- Keeps a flat turning ring from lifting off its guide, on the deck of a folding drone.
- Datum: the guide's upright axis. The cap sits on the guide's 16 mm end face, 0.4 mm above the ring's top.
- The ring's inner edge passes 8.2 mm from the axis.
- Posts stand on the ring and sweep past; their nearest side comes to 11.2 mm from the axis.
- Links sweep overhead, 5.3 mm above the ring's top. An M4 button head, 2.2 mm high, has to fit under them on top of the cap.
- Light upward pull by hand; rain and dust, no grease.
- Yearly need: 400.

Two moving neighbours leave little choice of size. The cap must reach past 8.2 mm to hold the ring and stay inside 11.2 mm to miss the posts. A radius of 10.3 mm overlaps the ring by 2.1 mm and clears the posts by 0.9 mm.

Upward, the 0.4 mm gap, the cap and the screw head must fit in 5.3 mm. With a thickness of 2 mm they add up to 4.6 mm, and the links pass with 0.7 mm.

The ring may rub on the underside, so I use acetal, which slides dry. It is turned from rod and parted off, with a 4.5 mm bore for the screw and a 0.5 mm chamfer on the upper edge.

CAD program (build123d, mm):

```python
"""Guide cap."""

import math
from functools import cache
from build123d import *

def lathe_outline(profile):
    """(radius, height) corners; a third number chamfers that corner."""
    points = []
    for before, point, after in zip(profile[-1:] + profile, profile, profile[1:] + profile[:1]):
        for other in (before, after) if len(point) > 2 else (None,):
            share = point[2] / math.dist(point[:2], other[:2]) if other else 0
            points.append(tuple(point[i] + share * ((other or point)[i] - point[i]) for i in (0, 1)))
    return points


def turned(profile, axis=Axis.Z, mode=Mode.ADD):
    plane = {"Z": lambda r, h: (r, 0, h), "X": lambda r, h: (h, 0, r)}["Z" if axis.direction.Z else "X"]
    revolve(Face(Wire.make_polygon([plane(r, h) for r, h in lathe_outline(profile)])), axis, mode=mode)


GUIDE_CAP = [(2.25, 0), (10.3, 0), (10.3, 2, 0.5), (2.25, 2)]


@cache
def make_guide_cap():
    with BuildPart() as piece:
        turned(GUIDE_CAP)
    return piece.part


result = make_guide_cap()
```
